A slide switch sits inside a toy robot's round wall, out of a child's reach. This part brings its lever outside and protects it from rough hands.

Distances are from the drum's axis, along the centre line of the switch; heights are from that line.

- Lever: 2 wide, 2 high, tip at 45.5, stroke 2.0 sideways. The switch's case begins at 41.5.
- Wall: inner face at about 47.5, outer skin at 49.5.
- Slot: 6.8 high and 8.6 long at 46.7; its ends flare outward 19°.
- Flat seat round the slot: at 48.7, 15.6 long and 7.0 high.
- It goes in from outside after the wall is in place, and must not come out by hand.
- A child may push it sideways with 30 N, which must not reach the lever.
- No side actions in the tool. Yearly need: 20,000.

The wall has to stop the slider, not the switch. A fork with a 2.2 mm gap straddles the lever, and its outside is 6.4 mm wide in the 8.6 mm slot. The remaining 2.2 mm is the lever's stroke plus the fork's 0.2 mm of play, so the slot's end meets the fork just as the lever is home.

The fork's flanks flare like the slot. At 30 N, at most 1.5 mm from the plate, a tine sees 45 / 3.7 = 12 MPa.

A plate 13 mm long and about 6.4 mm high lies in the seat and covers the slot from end to end, and a grooved knob stands 2 mm proud of the wall. Two snap legs start inside the hollow knob, which makes them about 3 mm long. Fitting strains them by about 5 %, once; that is near the limit, even for acetal.

The tool draws along the fork. Height tapers 4° toward the knob, so that the steel forming the barbs can slide past the cavity.

The part in build123d (millimetres):

```python
"""Switch slider."""

from functools import cache
from math import radians, tan
from build123d import *

wall = 2.0
rib = 1.2
latch_play = 0.2  # behind each catch
shut_lean = 4  # of edges along which the mould's halves shut on each other
drum_r = 50
lean = 0.75  # the skin narrows upward
skirt_z = 3
pcb_t = 1.6
main_z = 36.5
main_top = main_z + pcb_t
usb_angle = 162
port_r = 48.7
port_flare = 180 - usb_angle + 1  # of the slot's ends, so that one slide in the wall's tool forms both this slot and the charging port, which lies at usb_angle
switch_h = 4.7
lever_w = 2
slider_w, slider_h, slider_play, knob_w, knob_r = 13, 6.6, 0.1, 7, 51.5
tine_t, tine_h, tine_r, fork_gap = 2.1, 2.8, 42.6, lever_w + 2 * slider_play
slider_leg_w, slider_leg_t, slider_barb, slit_w = 3, 0.9, 0.45, 1
switch_z = main_top + switch_h / 2


def skin(z):
    """The drum's outer radius."""
    return drum_r - (z - skirt_z) * tan(radians(lean))


def slider_catch():
    """The radius at which the slider's barbs lie behind the wall."""
    return skin(switch_z + slider_h / 2) - wall - latch_play


def slider_edge(r):
    """Half of the slider's height, which narrows toward the knob."""
    return slider_h / 2 - (r - slider_catch()) * tan(radians(shut_lean))


def slider_wedge():
    with BuildPart() as wedge:
        with BuildSketch(Plane.YZ):
            side = [(-r, slider_edge(r)) for r in (tine_r, knob_r + 1)]
            Polygon(*side, *[(y, -z) for y, z in side[::-1]], align=None)
        extrude(amount=slider_w, both=True)
    return wedge.part


@cache
def make_slider():
    """It snaps into the wall from outside, over the lever. Its origin lies on the drum's axis, and the knob points to -y."""
    back, roof, catch = port_r + slider_play, knob_r - rib, slider_catch()
    leg_top, leg_root = slider_h / 2, slider_edge(roof)
    with BuildPart() as slider:
        with BuildSketch():  # plate and knob, with its grip
            with Locations((0, -back)):
                Rectangle(slider_w, rib, align=(Align.CENTER, Align.MAX))
                Rectangle(knob_w, knob_r - back, align=(Align.CENTER, Align.MAX))
                Rectangle(slider_leg_w + 2 * slit_w, roof - back, align=(Align.CENTER, Align.MAX), mode=Mode.SUBTRACT)
            with Locations((0, -knob_r)), GridLocations(1.6, 0, 4, 1):
                Circle(0.3, mode=Mode.SUBTRACT)
        extrude(amount=slider_h / 2, both=True)
        add(slider_wedge(), mode=Mode.INTERSECT)
        with BuildSketch():  # fork that straddles the lever
            side, flare = fork_gap / 2 + tine_t, (wall + slider_play) * tan(radians(port_flare))
            Polygon((fork_gap / 2, -roof), (side, -roof), (side + flare, -back), (side, wall - port_r), (side, -tine_r), (side - tine_t / 2, -tine_r),
                    (fork_gap / 2, -tine_r - tine_t / 2), align=None)
            mirror(about=Plane.YZ)
        extrude(amount=tine_h / 2, both=True)
        with BuildSketch(Plane.YZ):  # two snap legs that run in the slot
            Polygon((-roof, leg_root - slider_leg_t), (1.3 - catch, slider_edge(catch - 1.3) - slider_leg_t), (1.3 - catch, leg_top - 0.3), (0.2 - catch, leg_top + slider_barb),
                    (-catch, leg_top + slider_barb), (-catch, leg_top), (-roof, leg_root), align=None)
            mirror(about=Plane.XZ)
        extrude(amount=slider_leg_w / 2, both=True)
    return slider.part


result = make_slider()
```
